Inside a reception robot stands a square steel column. This part carries a plastic trim ring round it and leads the cables past. Datum: the column's axis, x to the side, y to the rear; sizes in mm.

- Column: 40 square, up to 40.5 at its upper limit. The part is slid on from above.
- Trim ring: an ellipse, 243 × 216 inside. Its feet stand on this part from x = ±96 outward and 22 to either side of the x axis. They are held by M3 screws from above at (±103, ±14).
- Cables: three bundles rise at (−48, −28), (−48, 0) and (−48, 28), each in a rubber grommet made for a 20 hole in a 3 mm panel.
- Load: the ring with its sensors, under 0.5 kg, and an occasional push by hand.
- Indoors, never opened by the user.
- 100 a year.

The grommets ask for a 3 mm panel, and the load asks for no more, so this is a flat plate of 3 mm S235. It is laser-cut, welded to the column and painted afterwards. The same thickness gives an M3 thread six turns, so the ring's screws go straight into tapped holes and nobody has to hold nuts underneath.

The plate is 224 × 96 mm. Lengthwise it runs 9 mm past the screws and ends 9.6 mm inside the ring. Across, it leaves 10 mm of steel beside the outer cable holes. Corners of 24 mm radius follow the ellipse.

The window is 40.8 mm square, so the plate passes a tube at its upper limit. It is not centred: two of its edges lie on the nominal faces of the tube. Pushed against those two faces for welding, the plate puts the ring's screws in their right place.

The model, in CadQuery:

```python
"""Band deck."""

import cadquery as cq

SIDES = (1, -1)  # the robot's left (+x) and right
CORNERS = [(u, v) for u in SIDES for v in SIDES]
TUBE = 40
TUBE_WALL = 2
DECK_PLAY = 0.8  # a deck slides down a tube at its upper limit, and is pushed against two of its faces for welding
FRAME_T = 3
BAND_BOLTS = [(u * 103, v * 14) for u, v in CORNERS]
HARNESS_HOLES, GROMMET_HOLE = [(-48, -28), (-48, 0), (-48, 28), (48, 0)], 20


def deck_openings(deck, count):
    """The column passes through a deck, and the harness beside it."""
    side = TUBE + DECK_PLAY
    window = (
        cq.Workplane("XY", origin=(DECK_PLAY / 2, DECK_PLAY / 2, -1))
        .rect(side, side)
        .extrude(FRAME_T + 2)
        .edges("|Z")
        .fillet(TUBE_WALL)
    )
    harness = (
        cq.Workplane("XY")
        .pushPoints(HARNESS_HOLES[:count])
        .circle(GROMMET_HOLE / 2)
        .extrude(FRAME_T)
    )
    return deck.cut(window).cut(harness)


deck = cq.Workplane("XY").rect(2 * 112, 2 * 48).extrude(FRAME_T).edges("|Z").fillet(24)
deck = deck_openings(deck, 3)
deck = deck.cut(cq.Workplane("XY").pushPoints(BAND_BOLTS).circle(3 / 2).extrude(FRAME_T))

result = deck
```
